- One of two parallel rods on which a gripper's two slide blocks run. Datum: the rod's middle.
- Housing: 5.97 mm bores hold the rod without play, within 5.5 mm either side of the middle and from 25.5 to 31 mm out at both ends. The housing ends at 31 mm.
- Slide blocks: one in each 20 mm gap, with 6.00 mm bores, greased, moving about 3.2 mm.
- Load: up to 800 N across the rod in either gap, static.
- Retention: an M3 set screw reaches the rod radially at its middle. At 90° to it, a cover screw's tip comes within 2.65 mm of the rod's axis, also at the middle.
- The rod goes in from one end and must come out again for service.
- 1,200 a year.

The rod is both beam and running surface, so it is 100Cr6, turned, hardened and ground centreless to 5.97 mm. This fits the housing without play and gives the blocks 0.03 mm.

Taken as a simple beam over the 20 mm gap, 800 N gives 800 x 20 / 4 = 4,000 N mm. On a section modulus of 20.9 mm³ that is 191 MPa, low for hardened bearing steel.

A groove round the middle, 4 mm wide and 4.2 mm in diameter, does two jobs. The set screw seats in it, so any burr it raises stays below the running diameter and the rod can still be drawn out. The cover screw's tip also clears its floor by 0.55 mm. The groove lies inside the housing's middle wall, away from the bending in the gaps.

The rod is 62 mm long, flush with the housing, with 0.3 mm chamfers to lead it through the blocks.

The model, in CadQuery:

```python
"""Guide rod. Origin in its middle, along Z."""

import cadquery as cq

LEAD = 0.3  # chamfer on both ends
RUN = 0.03
WIDTH = 62
GUIDE_D = 6
GUIDE_FIT = GUIDE_D - RUN  # the rod, and its seats in the housing, which have no play
GUIDE_GROOVE_D, GUIDE_GROOVE_W = 4.2, 4  # takes the set screw, and clears the cover screw's tip

r, end = GUIDE_FIT / 2, WIDTH / 2
groove = (
    cq.Workplane("XY")
    .workplane(offset=-GUIDE_GROOVE_W / 2)
    .circle(GUIDE_D)
    .circle(GUIDE_GROOVE_D / 2)
    .extrude(GUIDE_GROOVE_W)
)
rod = (
    cq.Workplane("XY")
    .circle(r)
    .extrude(end, both=True)
    .faces("<Z or >Z")
    .edges()
    .chamfer(LEAD)
    .cut(groove)
)

result = rod
```
